- Joins neighbouring terminals of a 48 V traction battery, and a few fuses and contactors in its control box.
- Terminal centres are 82 mm apart, and each may be out by up to 2 mm once the cells are packed.
- Each terminal is a flat-topped post, 18 to 22 mm across, tapped M8.
- Current: 170 A running, 400 A in short peaks.
- Sealed lead-acid cells stand close by, so corrosion of the contact faces is a concern.
- 1,200 a year.

Heat at the narrowest place settles the section. A copper strip of 25 × 3 mm keeps (25 − 9) × 3 = 48 mm² beside the bolt. That is 3.5 A/mm² running and 8.3 in the short peaks. Between the bolts it has 75 mm² and a resistance of about 19 microohms, so it gives off only half a watt at 170 A.

The 25 mm width also covers the whole top of a 22 mm post, which makes a good contact.

The bolt holes are slots, 12 mm long and 9 mm wide. With an M8 bolt each end can shift by 2 mm, so the link doesn't pull on posts that stand slightly out of place. The ends are round, with no corners to catch on, and the link is 107 mm long.

It's laser-cut from sheet, tumbled to take off the burr, and tinned against corrosion.

CAD program (build123d, mm):

```python
"""Cell link."""

from build123d import *

CLEAR = {3: 3.4, 4: 4.5, 5: 5.5, 6: 6.6, 8: 9, 10: 11, 12: 13.5, 16: 17.5, 20: 22}
CELL = (176, 210, 330)
CELL_GAP = 2
POLE_Y = 65
LINK_W = 25
LINK_T = 3
LINK_SLOT = 12
CELL_PITCH_Y = CELL[1] + CELL_GAP


def copper_bar(thickness, *holes):
    with BuildPart() as part:
        with BuildSketch():
            SlotCenterToCenter(holes[-1] - holes[0], LINK_W)
            with Locations(*[(x, 0) for x in holes]):
                SlotOverall(LINK_SLOT, CLEAR[8], mode=Mode.SUBTRACT)
        extrude(amount=thickness)
    return part.part


result = copper_bar(LINK_T, POLE_Y - CELL_PITCH_Y / 2, CELL_PITCH_Y / 2 - POLE_Y)
```
